- Start/stop button of a floor robot that gets splashed while it is filled; 200,000 a year.
- Heights are from the floor, x from the robot's centre. Outlines are half-round: a radius about x −34.5, cut by a flat.
- Lid above: lifts off over the button; window radius 13.1, flat at x −39.4; underside z 60.4, top z 62.
- Deck below: z 56, with an open chimney up to z 58, outer radius 12.6, flat at x −38.9, wall 1.2. Live parts lie under it.
- Light guide, fixed inside: radius 11.2, flat at x −37.5, shoulder at z 61.6. From it a power symbol stands up to z 62.7: a ring of radius 6 and width 1.6 about x −31, open 80° to the front, and a bar 6.8 × 2 centred at x −33.8.
- Travel: 0.3 down, 0.4 up. Finger load 30 N.

The opening below leads to live parts, so the button has to be a roof as well as a key. I mould it in ABS as a cap with a wider skirt.

The skirt stands 0.6 outside the chimney and reaches down to z 56.7, which is 1.3 below the chimney's top. Water from the window runs off outside. The 0.7 left over the deck is more than the 0.3 stroke. At radius 14.4 the skirt is also wider than the window, so it closes the view in. Its top at z 59.9 leaves 0.5 under the lid, enough for the 0.4 of upward play.

The cap has 0.5 clearance in the window and stands 1 above the lid, so a finger finds it. Its top is 1.4 thick. The symbol is cut right through, 0.1 larger all round than the guide's raised faces, which light it and fill it. On its own, that 0.1 slit is a leak in the roof: water gets through it, runs down past the guide and drops into the chimney. So I have the guide glued in with an unbroken bead round the edge of its shoulder, which fills the 0.2 between guide and cap wall. The glue is a clear alkoxy-curing silicone, which doesn't craze a polycarbonate guide. It is laid in the corner under the cap's top before cap and guide are pressed together, and fills at most 2 of the gap's 2.9 depth, so that none reaches the chimney.

The model, in build123d:

```python
"""Button."""

from functools import cache
from build123d import *

WALL, THIN, LIGHT = 1.6, 1.4, 1.2           # from the flat to the symbol's bar; the cap's top; its sides and skirt
DRAFT = 1
FINE = 0.6
BUTTON_X, BUTTON_R, BUTTON_FLAT_X, BUTTON_CORNER_R, BUTTON_TOP_Z = -34.5, 12.6, -38.9, 2.2, 63
SYMBOL_X, SYMBOL_R, SYMBOL_LINE, SYMBOL_GAP_ANGLE, STEM_LENGTH, STEM_WIDTH = -31, 6, 1.8, 40, 7, 2.2
SKIRT_Z = 56.7
SKIRT_GAP = 0.6
SHOULDER_Z = 59.9
ADD, CUT, KEEP = Mode.ADD, Mode.SUBTRACT, Mode.INTERSECT
CENTRE = [(0, 0)]


def oblong(sides, r=0, grow=0):
    """A rectangle (x0, x1, y0, y1) with corners of radius r, grown all round."""
    x0, x1, y0, y1 = sides
    with BuildSketch() as sketch, Locations(((x0 + x1) / 2, (y0 + y1) / 2)):
        size = (x1 - x0 + 2 * grow, y1 - y0 + 2 * grow)
        RectangleRounded(*size, r + grow) if r else Rectangle(*size)
    return sketch.sketch


def circles(d, points=CENTRE):
    with BuildSketch() as sketch, Locations(*points):
        Circle(d / 2)
    return sketch.sketch


def prism(sketch, z0, z1, angle=DRAFT, r=0):
    """The sketch at z0, drawn to z1 and narrowing on the way by the draft angle; r rounds the edge at z1."""
    with BuildPart() as body:
        extrude(Pos(Z=z0) * sketch, abs(z1 - z0), dir=(0, 0, z1 - z0))
        if angle:
            sides = [f for f in body.faces() if abs(f.normal_at().Z) < 0.5]
            draft(sides, Plane((0, 0, z0), z_dir=(0, 0, z1 - z0)), angle)
        if r:
            fillet(body.faces().sort_by(Axis.Z, reverse=z1 > z0)[0].edges(), r)
    return body.part


def pad(sketch, z0, z1, angle=DRAFT, mode=ADD, r=0):
    add([solid for face in sketch.faces() for solid in prism(face, z0, z1, angle, r).solids()], mode=mode)


def pocket(sketch, z0, z1, angle=DRAFT, r=0):
    pad(sketch, z0, z1, angle, CUT, r)


def button_outline(grow=0):
    with BuildSketch() as sketch:
        add(circles(2 * (BUTTON_R + grow), [(BUTTON_X, 0)]))
        add(oblong((BUTTON_FLAT_X - grow, 0, -2 * BUTTON_R, 2 * BUTTON_R)), mode=KEEP)
        fillet(sketch.vertices().group_by(Axis.X)[0], max(BUTTON_CORNER_R + grow, 0.5))
    return sketch.sketch


def symbol_outline(grow=0):
    """The windows through which the status lamp shines."""
    with BuildSketch() as sketch:
        with BuildLine(mode=Mode.PRIVATE) as ring:
            CenterArc((SYMBOL_X, 0), SYMBOL_R, SYMBOL_GAP_ANGLE - 180, 360 - 2 * SYMBOL_GAP_ANGLE)
        SlotArc(ring.wire(), SYMBOL_LINE + 2 * grow)
        with Locations((BUTTON_FLAT_X + WALL + STEM_LENGTH / 2, 0)):
            SlotOverall(STEM_LENGTH + 2 * grow, STEM_WIDTH + 2 * grow)
    return sketch.sketch


@cache
def make_button():
    """A cap whose skirt, under the lid, stands round the deck's chimney like an umbrella."""
    with BuildPart() as button:
        pad(button_outline(), SHOULDER_Z, BUTTON_TOP_Z, FINE)
        fillet(button.faces().sort_by(Axis.Z)[-1].edges(), 0.8)
        pad(button_outline(SKIRT_GAP + LIGHT), SKIRT_Z, SHOULDER_Z, r=1)
        pocket(button_outline(SKIRT_GAP), SKIRT_Z, SHOULDER_Z - LIGHT)
        # the light guide is glued in here; an unbroken bead of silicone round its shoulder keeps out water from the symbol
        pocket(button_outline(-LIGHT), SHOULDER_Z - LIGHT, BUTTON_TOP_Z - THIN, FINE)
        pocket(symbol_outline(), BUTTON_TOP_Z - THIN, BUTTON_TOP_Z, 0)
    return button.part


result = make_button()
```
